- Front door of an indoor wall-mounted electrical chamber, IP42. 1,000 a year.
- Datum: middle of the body's front, on the rim's front face. The body's outline is 900 × 400; its upright corners are rounded 3.2. The door stays inside that outline.
- A lip stands 6.4 forward of the rim; its middle line is 861.6 × 361.6. It presses into foam strips 16 wide and 5 thick, glued centrally over it inside the door, and should squeeze them by 25 to 40%.
- Hinge axis: upright, 437 from the middle, 20 behind the datum face. Swing 120 degrees.
- Two quarter-turn locks at the other end, 396 from the middle, 120 above and below it. Cut-out: 22.5 round with four flats, 20.2 across. The door's outer face must stand 11.4 forward of the datum.
- Hinge leaves and stiffeners are welded on inside, and carry the bending.

The door is a shallow tray in 1.6 mm DC01, laser cut with its lock holes, folded and powder coated. With the outer face at 11.4, the inside lies at 9.8, which leaves 3.4 over the lip: the foam is squeezed 1.6 of 5, or 32%.

At 886 × 386 it stands 7 inside the body's outline all round, and the folded edges clear the foam by 2.6.

The swing sets the depth of those edges. At 8 deep, the long edges come nearest, straight in front of the pin, where they travel 23.4 from its axis. The body's rounded corner reaches 22.7, so they pass by about 0.7 mm, less paint and pin play. Edges of 10 would travel at 21.4 and strike.

The end edges cover the long ones at the corners, with a mitre that follows the bend, so each corner needs only a short seam that is welded shut and ground.

The part in build123d (millimetres):

```python
"""Door. A shallow tray; its front lies on x = 0. The end edges cover the long ones at the corners."""

from build123d import *

SHEET = 1.6
FOLD = 2 * SHEET  # outside radius of a bend in sheet
SEAM = 0.2  # root gap at welded corners
HEIGHT = 400
LENGTH = 900
DOOR_INSET = 7
DOOR_EDGE = 8
DOOR_Y = LENGTH / 2 - DOOR_INSET
DOOR_Z = HEIGHT / 2 - DOOR_INSET
HINGE_Z = 120
LOCK_Y, LOCK_Z = -396, HINGE_Z
LOCK_HOLE, LOCK_HOLE_FLATS = 22.5, 20.2  # the trade's cut-out for quarter-turn latches


def folded(points, thickness):
    """Section of a sheet with square bends. One face runs through the points; the metal lies to its left."""
    line = [Vector(*p) for p in points]
    ways = [(b - a).normalized() for a, b in zip(line, line[1:])]
    left = [Vector(), *(Vector(-w.Y, w.X) * thickness for w in ways), Vector()]
    other = [p + a + b for p, a, b in zip(line, left, left[1:])]
    with BuildSketch(mode=Mode.PRIVATE) as section:
        Polygon(*line, *other[::-1], align=None)
        for near, far, a, b in zip(line[1:], other[1:], ways, ways[1:]):
            inner, outer = (far, near) if a.cross(b).Z > 0 else (near, far)
            fillet(section.vertices().sort_by_distance(inner)[0], thickness)
            fillet(section.vertices().sort_by_distance(outer)[0], 2 * thickness)
    return section.sketch


def channel(tips, web, half):
    return [(tips, -half), (web, -half), (web, half), (tips, half)]


def lock_hole():
    with BuildSketch(mode=Mode.PRIVATE) as hole:
        Circle(LOCK_HOLE / 2)
        Rectangle(LOCK_HOLE_FLATS, LOCK_HOLE_FLATS, mode=Mode.INTERSECT)
    return hole.sketch


hole = lock_hole()
with BuildPart() as door:
    with BuildSketch():
        add(folded(channel(-DOOR_EDGE, 0, DOOR_Y), SHEET))
    extrude(amount=DOOR_Z, both=True)
    with Locations((0, 0, DOOR_Z), (0, 0, -DOOR_Z)):
        Box(2 * FOLD, 2 * (DOOR_Y - FOLD), 2 * FOLD, mode=Mode.SUBTRACT)
    for share in (0, 0.25, 0.5, 0.75, 1):  # the blank's mitre winds round the bend
        outward = Vector(1, 0, 0).rotate(Axis.Z, 90 * share)
        with BuildSketch(Plane((-FOLD, DOOR_Y - FOLD, DOOR_Z - (1 - share) * FOLD), outward, outward.cross(Vector(0, 0, 1)))):
            with Locations((SHEET / 2, 0)):
                Rectangle(FOLD, 2 * FOLD, align=Align.MIN)
    mitre = loft(mode=Mode.PRIVATE)
    mitres = [mitre, mitre.mirror(Plane.XY)]
    add([*mitres, *(m.mirror(Plane.XZ) for m in mitres)], mode=Mode.SUBTRACT)
    with BuildSketch(Plane.XZ):
        add(folded(channel(-DOOR_EDGE, 0, DOOR_Z), SHEET))
    extrude(amount=DOOR_Y - FOLD, both=True)
    with BuildSketch(Plane.YZ.offset(-DOOR_EDGE)):
        with GridLocations(0, 2 * DOOR_Z - SHEET, 1, 2):
            Rectangle(2 * (DOOR_Y - SHEET - SEAM), SHEET)
    extrude(amount=DOOR_EDGE - FOLD)
    with BuildSketch(Plane.YZ):  # cut-outs for the locks
        with Locations((LOCK_Y, LOCK_Z), (LOCK_Y, -LOCK_Z)):
            add(hole)
    extrude(amount=-SHEET, mode=Mode.SUBTRACT)

result = door.part
```
